Two of these meet face to face in a vacuum switch, carry 630 A, and draw an arc of up to 6.3 kA when they part. Measured from the arcing face, each is brazed to a copper neck, 17.9 mm across, that ends 4.5 mm behind it. The contacts are pressed together with up to 400 N, close 300,000 times, and may lose 1.5 mm each before replacement. A floating shield of 59.4 mm inside diameter surrounds them, and at least 5 mm of vacuum must remain to it; the open gap is 5 to 7 mm at 75 kV impulse. With two in each of 20,000 switches, 40,000 are needed a year.

Plain copper faces would weld, and the arc would wear them quickly. Copper-chromium resists both and still conducts well. It is pressed from mixed powder, sintered, and turned all over.

At 6.3 kA I expect the arc to stay spread over the face, so a plain disc does without the slots that larger currents need; a breaking test must confirm it. The disc is 32 mm across, which leaves 13.7 mm to the shield.

Its thickness is 6 mm. The 18 mm seat in the back is 1.5 mm deep and centres the neck with 0.1 mm of play for braze. That leaves 4.5 mm over the neck when new and 3 mm when worn. The rim is rounded by 2 mm at the face and 1 mm at the back, because sharp edges would raise the field across the open gap.

The part in build123d (millimetres):

```python
"""Contact. z = 0 is the arcing face."""

from build123d import *

SOCKET_D, SOCKET_DEPTH = 18, 1.5  # seats of the stems' necks
CONTACT_D, CONTACT_H, CONTACT_R, CONTACT_BACK_R = 32, 6, 2, 1
ON_FLOOR = (Align.CENTER, Align.CENTER, Align.MIN)

with BuildPart() as contact:
    Cylinder(CONTACT_D / 2, CONTACT_H, align=ON_FLOOR)
    fillet(contact.edges().sort_by(Axis.Z)[0], CONTACT_R)
    fillet(contact.edges().sort_by(Axis.Z)[-1], CONTACT_BACK_R)
    with Locations((0, 0, CONTACT_H)):
        Hole(SOCKET_D / 2, SOCKET_DEPTH)

result = contact.part
```
